- Top of a dispensing machine's base, with the sloping control panel at its front. 200 a year, indoors.
- Datum: x from the machine's centre, y rearward from the bridge's front, z from the bench.
- Bears at z 157 on side flanges (|x| 227 to 264, y -400 to -8; M3 threads at x ±237, y -351, -181, -21), on two strips at |x| 58 to 61, and on M4 posts at x ±94, y -387 and 110.
- A rim lies on its edges: underside z 158.5, opening 488 wide. The rim slopes at 52° down to y -472, z 90.
- Columns stand at |x| over 230 from y 0 back; the rear wall is at y 160.
- The table drive, 110 wide and up to z 171, stands through the middle from y -398 to 149; its carriage, 154 wide, runs above z 160. The deck must come off forward past it.
- The Y cover stands over the drive, 114 wide, from y -400 to 151. Its ends come down to z 159, and the deck passes under them.
- Five 22 mm controls, 70 apart from x -82, 41 up the slope. One is a stop button, struck by hand.

The deck has to carry the controls and still slide out past a drive that stays put. A closed opening would have to be lifted over the drive, under the table. So the opening, 112 wide, starts at y -398.5 and runs out through the rear edge.

It is 1.5 mm steel, laser cut, with one rolled knee and one sharp bend. The strips beside the drive hold up the long free edges of the opening.

At 500 wide it reaches 6 mm under the rim on each side. Behind y -0.5 it narrows to 459, which leaves 0.5 mm to each column.

The panel follows the rim's 52° and has five 22.3 mm holes. Its lower edge is free, so a 12 mm lip is bent inward there to stiffen it against a blow on the stop button. Screw holes are 3.4 and 4.5 mm, so the deck settles on its supports without force.

The part in CadQuery (millimetres):

```python
"""Deck."""

import math
import cadquery as cq

T = 1.5  # sheet of the covers
BEND = 1.5  # its inside radius on the brake
HALF = 270  # half the width of base and bridge
INNER = 230  # half the clear width between the columns
FRONT, REAR = -472, 160
RIM_Z = 160
DECK_Z = RIM_Z - T
FRAME_Z = DECK_Z - T
BROW_Z, SLOPE = 90, 52  # top of the front wall; angle of the control panel
KNEE_R = 25
DECK_HALF, DECK_TOE = 250, 3
DECK_LIP = 12  # stiffens the control panel against a blow on the stop button
DECK_OPENING = 112  # under the Y cover, and open at the rear, so that the deck draws off forward for service
BUTTON_X0, BUTTON_PITCH, BUTTON_UP = -82, 70, 41
BUTTON_HOLE = 22.3  # IEC 60947-5-1, 22 mm
DECK_EDGE_SCREWS = [(s * 237, y) for s in (-1, 1) for y in (-351, -181, -21)]
CROSS_Y = (-387, 20, 110)
DECK_POST_X = 94
DECK_POSTS = [(s * DECK_POST_X, y) for s in (-1, 1) for y in CROSS_Y[::2]]
COVER_Y = (-400, 151)
CLEAR = {3: 3.4, 4: 4.5, 5: 5.5, 6: 6.6, 8: 9, 10: 11}
RISE = math.tan(math.radians(SLOPE))
PANEL = cq.Plane(
    origin=(0, FRONT, BROW_Z),
    xDir=(1, 0, 0),
    normal=(0, -math.sin(math.radians(SLOPE)), math.cos(math.radians(SLOPE))),
)  # the rim's sloping face: y runs up the slope


def brow(depth, toe=0):
    """Knee and lower end of a line that runs depth below the rim's top."""
    low = PANEL.toWorldCoords((0, toe, -depth))
    return [(low.y + (RIM_Z - depth - low.z) / RISE, RIM_Z - depth), (low.y, low.z)]


BUTTONS = [(BUTTON_X0 + k * BUTTON_PITCH, BUTTON_UP) for k in range(5)]

# bent sheet: outer and inner face, from the rear to the end of the lip
outer = [(REAR, DECK_Z), *brow(T, DECK_TOE), brow(T + DECK_LIP, DECK_TOE)[1]]
inner = [(REAR, FRAME_Z), *brow(2 * T, DECK_TOE + T), brow(T + DECK_LIP, DECK_TOE + T)[1]]
deck = cq.Workplane("YZ").polyline([*outer, *reversed(inner)]).close().extrude(DECK_HALF, both=True)
for k, r in enumerate([KNEE_R - 2 * T, BEND], 1):
    for corner, radius in ((inner[k], r), (outer[k], r + T)):
        deck = deck.edges("|X").edges(cq.selectors.NearestToPointSelector((0, *corner))).fillet(radius)

# clearance for the columns
column_x = (INNER - 0.5 + HALF) / 2
columns = (
    cq.Workplane("XY", origin=(0, (REAR - 0.5) / 2, FRAME_Z))
    .pushPoints([(-column_x, 0), (column_x, 0)])
    .rect(HALF - INNER + 0.5, REAR + 0.5)
    .extrude(T)
)
deck = deck.cut(columns)

# opening under the Y cover
opening_front, opening_rear = COVER_Y[0] + T, 2 * REAR
opening = (
    cq.Workplane("XY", origin=(0, (opening_front + opening_rear) / 2, FRAME_Z))
    .rect(DECK_OPENING, opening_rear - opening_front)
    .extrude(T)
    .edges("|Z")
    .fillet(3)
)
deck = deck.cut(opening)

# screws and buttons
top = cq.Workplane("XY", origin=(0, 0, DECK_Z))
panel = cq.Workplane(PANEL).workplane(offset=-T)
deck = deck.copyWorkplane(top).pushPoints(DECK_EDGE_SCREWS).hole(CLEAR[3], T)
deck = deck.copyWorkplane(top).pushPoints(DECK_POSTS).hole(CLEAR[4], T)
deck = deck.copyWorkplane(panel).pushPoints(BUTTONS).hole(BUTTON_HOLE, T)

result = deck
```
